This is the floor of a benchtop liquid sampler, 300 a year, carrying everything in the base. Measured from the middle of the instrument's front edge (x right, y back), it takes M4 feet at x ±112, y 70 and 700; an aluminium and steel drive frame on M5 screws at x −96 and 48, y 110 and 662; steel housings on M4 screws at x ±116, y 245, 440, 635, and x ±74 and ±96, y 31; a grille at x ±44, y 94.5. From above, M4 screws hold a pump bracket at x 96 and 114, y 138, and a cable chain's end at x −84, y 406 and 422. M3 threads take a vacuum pump at x 95 and 113, y 155 and 225, a board at x 0 and ±95, y 679 and 745, and cable clips at x 96, y 299, 459 and 609, at x −94, y 569, and at x −75, y 635.

Acid may leak from pump heads and ports within x 47 to 127, y 20 to 190, and must leave at the front centre. For service, a motor plate 139 x 78 mm, spanning x −56 to 83 about y 350, must sink through the floor. A hatch shuts that opening, on M4 screws from below at x −45 and 72, y 298 and 402. Stay within 295 x 770 mm and allow for 30 K of warming.

Leaking acid and a flat outline point to polypropylene sheet, routed from above in one set-up. At 13 mm it is thick enough to take the M3 and M4 threads directly, cut right through.

A basin 3.5 mm deep lies under the wet parts, with an island left for pump screws and a 10 mm boss round the foot's thread. It runs into a cross sump and a 61 mm channel that leaves at the front. All are equally deep, so a film will remain.

Polypropylene moves 0.138 mm per metre and kelvin against steel. The front drive screws have round holes; the rear pair, 552 mm away, would shift 0.552 × 0.138 × 30 = 2.3 mm, so they get slots with 2.25 mm each way plus clearance. The housings are located at y 245 and slotted elsewhere.

The service opening is 147 x 90 mm, which leaves 4 mm at the sides of the motor plate and 6 mm at front and back. The outline is 271 x 748 mm with 20 mm corners.

The model, in CadQuery:

```python
"""Bottom plate. Top face at z = 0. A basin under the ports and pump heads and a cross sump drain by the channel at the front."""

import cadquery as cq

CLEAR = {3: 3.4, 4: 4.5, 5: 5.5}
LENGTH = 770
PLATE_T = 13
BOTTOM_W, BOTTOM_L, BOTTOM_R = 271, 748, 20
CHANNEL_W, CHANNEL_DEPTH, SUMP_W, SUMP_Y = 61, 3.5, 140, (74, 89)
BASIN = [(47, 20), (62, 20), (62, 42), (127, 42), (127, 116), (84, 116), (84, 163), (127, 163), (127, 190), (62, 190), (62, 68), (47, 68)]  # under all that is wet
BASIN_R, FOOT_BOSS = 6.5, 10
HATCH_X = (-60, 87)
HATCH_Y = (305, 395)
HATCH_R = 7
HATCH_SCREWS = [(x, y) for x in (-45, 72) for y in (HATCH_Y[0] - 7, HATCH_Y[1] + 7)]
FEET = [(x, y) for x in (-112, 112) for y in (70, LENGTH - 70)]
FRONT_SCREWS = [(74, 31), (96, 31)]
FLANGE_SCREWS = [(116, y) for y in (245, 440, 635)]
SHELL_SCREWS, POD_SCREWS = ([(s * x, y) for s in (1, -1) for x, y in points] for points in (FLANGE_SCREWS, FRONT_SCREWS))
FLOAT = {4: 3, 5: 4.5}  # a screw's slot is so much longer than wide
GRILLE_SCREWS = [(-44, 94.5), (44, 94.5)]
BLOCK_T = 12
BLOCK_Y = (116, 656)
BLOCK_FEET = (-96, 48)
BLOCK_MIDS = (BLOCK_Y[0] - BLOCK_T / 2, BLOCK_Y[1] + BLOCK_T / 2)
CHAIN_X, CHAIN_Y, CHAIN_HOLES = (-34, -98), (12, 400), [(-14, 6), (-14, 22)]  # moving end, fixed end
VACUUM_AT = (104, 190)
VACUUM_FEET = [(x, y) for x in (-9, 9) for y in (-35, 35)]
BRACKET_AT = (105, 120)
BRACKET_SCREWS = [(-9, 18), (9, 18)]
BOARD_AT = (0, 712)
BOARD_HOLES = [(x, y) for x in (-95, 0, 95) for y in (-33, 33)]
CLIPS = [(96, 290), (96, 450), (96, 600), (-94, 560), (-75, 626)]  # three along the right wall, two along the left


def shifted(points, by):
    return [(x + by[0], y + by[1]) for x, y in points]


CHAIN_ANCHOR = [(CHAIN_X[1] - x, CHAIN_Y[1] + y) for x, y in CHAIN_HOLES]
BLOCK_SCREWS = [(x, y) for y in BLOCK_MIDS for x in BLOCK_FEET]
FLOOR_FIXED = {4: SHELL_SCREWS[::3] + GRILLE_SCREWS, 5: BLOCK_SCREWS[:2]}
FLOOR_SLOTS = {4: [p for p in SHELL_SCREWS + POD_SCREWS if p not in FLOOR_FIXED[4]], 5: BLOCK_SCREWS[2:]}
CLIP_SCREWS = shifted(CLIPS, (0, 9))
FLOOR_THREADS = {4: FEET + HATCH_SCREWS + CHAIN_ANCHOR + shifted(BRACKET_SCREWS, BRACKET_AT), 3: shifted(VACUUM_FEET, VACUUM_AT) + shifted(BOARD_HOLES, BOARD_AT) + CLIP_SCREWS}

half = [(CHANNEL_W / 2, 0), (CHANNEL_W / 2, SUMP_Y[0]), (SUMP_W / 2, SUMP_Y[0]), (SUMP_W / 2, SUMP_Y[1])]
channel = (
    cq.Workplane("XY")
    .polyline(half + [(-x, y) for x, y in half[::-1]])
    .close()
    .extrude(-CHANNEL_DEPTH)
    .edges(cq.selectors.BoxSelector((-CHANNEL_W / 2 - 1, SUMP_Y[0] - 1, -PLATE_T), (CHANNEL_W / 2 + 1, SUMP_Y[0] + 1, 1)))
    .fillet(12)
    .edges("|Z and (>X or <X)")
    .fillet(7)
)
basin = cq.Workplane("XY").polyline(BASIN).close().extrude(-CHANNEL_DEPTH).edges("|Z").fillet(BASIN_R)
hatch = (
    cq.Workplane("XY")
    .moveTo(sum(HATCH_X) / 2, sum(HATCH_Y) / 2)
    .rect(HATCH_X[1] - HATCH_X[0], HATCH_Y[1] - HATCH_Y[0])
    .extrude(-PLATE_T)
    .edges("|Z")
    .fillet(HATCH_R)
)

part = (
    cq.Workplane("XY")
    .moveTo(0, LENGTH / 2)
    .rect(BOTTOM_W, BOTTOM_L)
    .extrude(-PLATE_T)
    .edges("|Z")
    .fillet(BOTTOM_R)
    .cut(channel)
    .cut(basin)
    .pushPoints(FEET)
    .circle(FOOT_BOSS / 2)
    .extrude(-CHANNEL_DEPTH)
    .cut(hatch)
)
for d in FLOAT:
    part = part.pushPoints(FLOOR_FIXED[d]).hole(CLEAR[d])
    part = part.pushPoints(FLOOR_SLOTS[d]).slot2D(FLOAT[d] + CLEAR[d], CLEAR[d], 90).cutBlind(-PLATE_T)
for d, points in FLOOR_THREADS.items():
    part = part.pushPoints(points).hole(d)

result = part
```
